The upper shaft of a butterfly valve passes 50 N·m from a lever or actuator to the disc. Heights count from the pipe axis: the disc has a broached spline from 16.5 to 27 (module 0.5, 24 teeth, 20°, with a flat 5.65 mm from the axis toward the disc's edge) and a 14 mm socket above it; the shaft then pushes through a 13 mm hole in rubber at 39.5 to 44 and runs greased in a 14 mm iron bore up to 139, below a mounting face at 142. At 120 a 4 mm screw tip standing 5.7 mm from the axis must hold it in, at 133 a 2 mm O-ring keeps rain out, and above the face an ISO 5211 square of 11 mm stands 12 mm high, onto which an M5 screw draws the lever in one position only; 20,000 a year.

Torque sets the material: the thinnest round section, a 10.7 mm relief behind the spline, sees 208 MPa in shear at 50 N·m. Hardened 420 stainless bears that and resists damp. The shaft is turned from bar, its spline hobbed, and the journals ground to 13.92 mm for 0.08 mm play.

The spline's tip circle is 13 mm, no wider than the hole in the rubber, and a 20° cone then spreads that hole onto the journal. A flat on the spline fixes the angle to the disc.

A 13 mm waist from 66 to 82 stores grease. The retaining groove is 4.6 mm wide, which leaves the screw tip 0.3 mm on each side, so it clamps nothing. The square is 10.94 mm with one corner cut back, so the lever fits one way. A slot in the end shows how the disc lies, and the M5 thread is 11 mm deep.

The model, in build123d:

```python
"""Drive shaft. Its origin is the centre of its lower end, 17 mm above the pipe axis; z runs up to the square."""

from math import acos, cos, degrees, pi, radians, sin, tan
from build123d import *

FLANGE_Z = 142
SCREW_Z = 120
DOG_D = 4
SHAFT_D, END_DRILL, END_THREAD = 13.92, 14, 11
SQUARE, SQUARE_PLAY, SQUARE_L, STEM_PROUD = 11, 0.06, 14, 12  # ISO 5211 F04 square
KEYED_CORNER, MARK_W, MARK_DEEP = 5.7, 1.5, 0.8  # a cut corner takes the lever one way only; a slot lies along the disc
MODULE, SPLINE_TEETH, PRESSURE_ANGLE = 0.5, 24, 20  # involute spline, no larger than the liner's hole
SPLINE_Z = 17
SPLINE_L = 9
MASTER_FLAT = 5.55
RELIEF_D, RELIEF_W, LEAD_IN = 10.7, 3, 20  # the hob's relief ends in a cone that opens the liner's hole
WAIST_D, WAIST_Z = 13, (66, 82)  # holds the grease
GROOVE_D, O_RING_Z, O_GROOVE_W, DOG_PLAY, CHAMFER = 10.8, 133, 2.7, 0.3, 0.8
DRAFT = 1


def slope(angle):
    return tan(radians(angle))


def polar(r, angle):
    return r * cos(radians(angle)), r * sin(radians(angle))


SHAFT_L = FLANGE_Z + STEM_PROUD - SPLINE_Z
SPLINE_D = MODULE * (SPLINE_TEETH + 2)


def turned(*points):
    """A solid of revolution about z, from (r, z) points."""
    with BuildPart() as part:
        with BuildSketch(Plane.XZ):
            Polygon(*points, align=None)
        revolve(axis=Axis.Z)
    return part.part


def peg(d, z0, z1, draft=DRAFT):
    """A round peg or core pin that is d across at z0 and narrows toward z1."""
    return turned((0, z0), (d / 2, z0), (d / 2 - abs(z1 - z0) * slope(draft), z1), (0, z1))


def spline_points(tip_d, play=0):
    """Root, middle and tip of each flank of the involute spline, once round."""
    alpha, pitch_r = radians(PRESSURE_ANGLE), MODULE * SPLINE_TEETH / 2
    root_r = pitch_r - 1.25 * MODULE
    flank = []
    for r in (root_r, (root_r + tip_d / 2) / 2, tip_d / 2):
        a = acos(min(pitch_r * cos(alpha) / r, 1))
        flank.append((r, degrees(pi / 2 / SPLINE_TEETH + tan(alpha) - alpha - tan(a) + a + play / r)))
    tooth = [(r, -a) for r, a in flank] + flank[::-1]
    return [polar(r, a + 360 * k / SPLINE_TEETH) for k in range(SPLINE_TEETH) for r, a in tooth]


def drilled(d, z0, z1):
    """A blind hole from z0 to z1, with the drill's point."""
    return turned((0, z0), (d / 2, z0), (d / 2, z1), (0, z1 + (d / 2 / slope(59)) * (1 if z1 > z0 else -1)))


def spline_section(tip_d, play=0):
    """The spline with its master flat, which lies toward +x."""
    with BuildSketch() as section:
        Polygon(*spline_points(tip_d, play), align=None)
        split(bisect_by=Plane.YZ.offset(MASTER_FLAT + 2 * play), keep=Keep.BOTTOM)
    return section.sketch


GROOVES = [(z - SPLINE_Z - w / 2, w) for z, w in ((O_RING_Z, O_GROOVE_W), (SCREW_Z, DOG_D + 2 * DOG_PLAY))]


def shaft_profile(r):
    """(r, z) of the drive shaft from the spline through relief and waist, with journals of radius r."""
    relief, waist = RELIEF_D / 2, WAIST_D / 2
    z0, z1, z2 = SPLINE_L + RELIEF_W, WAIST_Z[0] - SPLINE_Z, WAIST_Z[1] - SPLINE_Z
    cone, ramp = (r - relief) / slope(LEAD_IN), (r - waist) / slope(LEAD_IN)
    return [(SPLINE_D / 2, SPLINE_L), (relief, z0 - 1), (relief, z0), (r, z0 + cone), (r, z1 - ramp), (waist, z1), (waist, z2), (r, z2 + ramp)]


def keyed_square(play):
    """The stem's square with its cut corner, `play` wider than the standard."""
    with BuildSketch() as square:
        Rectangle(SQUARE + play, SQUARE + play)
        with PolarLocations(KEYED_CORNER + play, 1, start_angle=45):
            Rectangle(SQUARE, SQUARE, align=(Align.MIN, Align.CENTER), mode=Mode.SUBTRACT)
    return square.sketch


def end_thread(z, way):
    """The M5 hole in a shaft's end."""
    return [drilled(4.2, z, z + way * END_DRILL), peg(5, z, z + way * END_THREAD, 0)]


r = SHAFT_D / 2
with BuildPart() as shaft:
    add(turned((0, 0), (SPLINE_D / 2 - CHAMFER, 0), (SPLINE_D / 2, CHAMFER), *shaft_profile(r), (r, SHAFT_L - CHAMFER), (r - CHAMFER, SHAFT_L), (0, SHAFT_L)))
    with BuildSketch():
        Circle(r)
        add(spline_section(SPLINE_D + 0.02), mode=Mode.SUBTRACT)
    extrude(amount=SPLINE_L + RELIEF_W - 0.5, mode=Mode.SUBTRACT)
    for z, w in GROOVES:
        add(turned((GROOVE_D / 2, z), (r + 1, z), (r + 1, z + w), (GROOVE_D / 2, z + w)), mode=Mode.SUBTRACT)
    with BuildSketch(Plane.XY.offset(SHAFT_L)):
        Circle(r + 1)
        add(keyed_square(-SQUARE_PLAY), mode=Mode.SUBTRACT)
    extrude(amount=-SQUARE_L, mode=Mode.SUBTRACT)
    with Locations((0, 0, SHAFT_L)):
        Box(SHAFT_D, MARK_W, 2 * MARK_DEEP, mode=Mode.SUBTRACT)
    add(end_thread(SHAFT_L, -1), mode=Mode.SUBTRACT)

result = shaft.part
```
